For control surfaces that need a long throw, the servo set includes a spare lever with the rod hooked on as far as 15 mm from the shaft, on one side only. Rod thickness runs from 1 to 2 mm. Stall torque is 0.21 N m, so a rod out there pulls 14 N.

The lever goes on a splined shaft: 20 teeth, 4 mm over them, 3.55 mm at the roots, starting at z -2.65 and ending at z 0. A 1.7 x 5 mm screw, head 3.1 mm across, holds it down. Keep off the servo's 11.8 mm boss at z -2.8. It is pushed on by thumb and may be swapped several times. We pack 200,000 a year, one per set.

A single arm reaching 18 mm keeps 2 mm of plastic beyond a 2 mm hole at 15 mm. It is left undrilled for the user's own rod.

The worst section is where the arm leaves the hub: 14 N x 12.05 mm = 169 N mm. On 4.9 x 1.7 mm that is about 25 MPa, which moulded PA6 carries without glass, and unfilled it stays easy to drill.

The hub is 5.9 mm across, so 0.95 mm of wall surrounds the 4 mm spline. The socket grips by 0.02 mm over 2.5 mm of length, light enough for a thumb. The hub's lower end stays 0.3 mm off the boss and the arm 2.4 mm above it. The screw's head drops 0.5 mm into the top face.

The part in CadQuery (millimetres):

```python
"""Arm horn, drawn upside down: its top face lies at z = 0, the hub points to +z, and the shaft's end (the brief's z 0) comes to z = 1.3."""

import math
import cadquery as cq

DRAFT = 0.6  # degrees
CHAMFER = 0.15
PUSH_GRIP = 0.02
SPLINE_D, SPLINE_ROOT_D, SPLINE_TEETH, SPLINE_L = 4, 3.55, 20, 2.5  # 20-tooth micro servo spline
HORN_H, HORN_T, HORN_HUB_D, HORN_EDGE_R = 3.8, 1.7, 5.9, 0.3
ARM_W = 4.9
ARM_REACH = 18
HORN_RECESS_D, HORN_RECESS_H, HORN_FREE_D = 3.5, 0.5, 1.9


def polar(radius, degrees):
    return radius * math.cos(math.radians(degrees)), radius * math.sin(math.radians(degrees))


def spline_plan(z, grip=0):
    pitch = 360 / SPLINE_TEETH
    corners = ((SPLINE_ROOT_D, -0.4), (SPLINE_D, -0.1), (SPLINE_D, 0.1), (SPLINE_ROOT_D, 0.4))
    points = [polar((d - grip) / 2, (k + share) * pitch) for k in range(SPLINE_TEETH) for d, share in corners]
    return cq.Workplane("XY", origin=(0, 0, z)).polyline(points).close()


def horn(plate):
    """A plate with the splined hub on it; the outer face lies at z = 0."""
    part = plate.extrude(HORN_T).faces(">Z").edges().fillet(HORN_EDGE_R)
    for reach in (HORN_H - HORN_T / 2, -HORN_T / 2):
        part = part.union(
            cq.Workplane("XY", origin=(0, 0, HORN_T / 2)).circle(HORN_HUB_D / 2).extrude(reach, taper=DRAFT)
        )
    part = part.faces("<Z or >Z").edges().fillet(HORN_EDGE_R)
    part = part.cut(spline_plan(HORN_H, PUSH_GRIP).extrude(-SPLINE_L))
    lead_in = cq.Solid.makeCone(
        SPLINE_ROOT_D / 2, SPLINE_D / 2 + CHAMFER, 2 * CHAMFER, pnt=cq.Vector(0, 0, HORN_H - 2 * CHAMFER)
    )
    part = part.cut(cq.Workplane(obj=lead_in))
    return (
        part.faces("<Z")
        .workplane(origin=(0, 0, 0))
        .cboreHole(HORN_FREE_D, HORN_RECESS_D, HORN_RECESS_H)
    )


plate = cq.Workplane("XY").moveTo((ARM_REACH - ARM_W / 2) / 2, 0).slot2D(ARM_REACH + ARM_W / 2, ARM_W)

result = horn(plate)
```
